A thin steel strip covers the slot of a rodless cylinder. At each end it must be pulled taut and then held. This part sits on the end cap and holds it. Datum: the cap's outer edge at its middle, on the top face; x inward.

- Strip: 8 × 0.15 mm, its underside level with the cap's top. It rests on a steel shim, 6.5 mm long, centred at x = 5; the rest spans an open channel in the cap, 8.6 mm wide.
- A 3.2 mm hole in the strip at x = 12.3 must stay within reach of a hook once this part is on, and the strip must still slide then.
- Afterwards the strip must hold against a 100 N pull.
- Cap threads: M2.5 at x = 9, y = ±8.5. A 2.5 mm pin stands 4 mm high at x = 16.5, y = -8.5.
- The cap is 20 mm long and 42 mm wide.
- Dusty shops; 2,000 a year.

The order of work shapes this block: first fix it, then tension the strip, then clamp. It is milled from 6061-T6 flat bar, 18 × 24 × 8 mm, and hard anodised.

A channel 8.6 mm wide and 0.4 mm high lets the strip slide under the fixed block. A window of 6.5 × 7.5 mm stands over the strip's hole for the hook. Its corners are round, as the cutter leaves them.

At x = 5, right over the shim, an M3 thread takes a set screw that presses the strip metal to metal. At 0.3 N m it pushes with 0.3 / (0.2 × 0.003) = 500 N. With friction of 0.15 on both faces, that holds 150 N.

Two counterbored holes take the M2.5 screws, with the heads fully sunk. The pin enters a 2.9 mm hole on one side only, so the block cannot go on back to front.

CAD program (OpenSCAD, mm):

```openscad
// Clamp block. x = 0 is the cap's end face, z = 0 the cap's top.

$fn = 96;
eps = 0.01;

CAP = 20;
LEAD = 0.3;  // lead-in of the pin's hole, and broken outer edges on top
M_BAND = 3;
SMALL_CLEAR = 2.9;
SMALL_SEAT_D = 5.2;
BED_W = 8.6;
CLAMP_L = 18;
CLAMP_W = 24;
CLAMP_H = 8;
CLAMP_R = 0.6;
CLAMP_SCREW_X = 9;
CLAMP_SCREW_Y = 8.5;
CLAMP_DOWEL = [16.5, -8.5];
CLAMP_SEAT = 2.9;
WINDOW_X = 11;
WINDOW_L = 6.5;
WINDOW_W = 7.5;
WINDOW_R = 1.1;  // the cutter's round corners
BAND_SCREW_X = 5;
MOUTH_H = 1.2;
MOUTH_L = 4;
MOUTH_R = 2;
STRIP_WAY = 0.4;  // the strip slides under the block until its screw is tight
ARCH_W = 4;
ARCH_H = 5;
ARCH_L = 3.5;

module rounded_rectangle(l, w, r) {
    offset(r) offset(delta = -r) square([l, w], center = true);
}

// The block with round upright edges and a chamfer around its top
module body() {
    hull()
        for (x = [CAP - CLAMP_L + CLAMP_R, CAP - CLAMP_R],
             y = [-1, 1] * (CLAMP_W / 2 - CLAMP_R))
            translate([x, y, 0]) {
                cylinder(r = CLAMP_R, h = CLAMP_H - LEAD);
                translate([0, 0, CLAMP_H - LEAD])
                    cylinder(r1 = CLAMP_R, r2 = CLAMP_R - LEAD, h = LEAD);
            }
}

// A round-ended arch, open at the end face and at the bottom
module arch() {
    hull()
        for (x = [CAP - ARCH_L + ARCH_W / 2, CAP + eps],
             z = [-eps, ARCH_H - ARCH_W / 2])
            translate([x, 0, z]) sphere(d = ARCH_W);
}

module through_hole(d) {
    translate([0, 0, -eps]) cylinder(d = d, h = CLAMP_H + 2 * eps);
}

difference() {
    body();

    translate([WINDOW_X, 0, -eps])
        linear_extrude(CLAMP_H + 2 * eps)
            rounded_rectangle(WINDOW_L, WINDOW_W, WINDOW_R);

    // The strip's way, with a mouth and an arch where it comes in
    translate([-eps, -BED_W / 2, -eps])
        cube([CAP + 2 * eps, BED_W, STRIP_WAY + eps]);
    translate([CAP, 0, -eps])
        linear_extrude(MOUTH_H + eps)
            rounded_rectangle(2 * MOUTH_L, BED_W, MOUTH_R);
    arch();

    // Fixing screws, band screw and dowel
    for (y = [-CLAMP_SCREW_Y, CLAMP_SCREW_Y])
        translate([CLAMP_SCREW_X, y, 0]) {
            through_hole(SMALL_CLEAR);
            translate([0, 0, CLAMP_H - CLAMP_SEAT])
                cylinder(d = SMALL_SEAT_D, h = CLAMP_SEAT + eps);
        }
    translate([BAND_SCREW_X, 0, 0]) through_hole(M_BAND);
    translate(CLAMP_DOWEL) {
        through_hole(SMALL_CLEAR);
        translate([0, 0, -eps])
            cylinder(r1 = SMALL_CLEAR / 2 + LEAD + eps, r2 = SMALL_CLEAR / 2, h = LEAD + eps);
    }
}
```
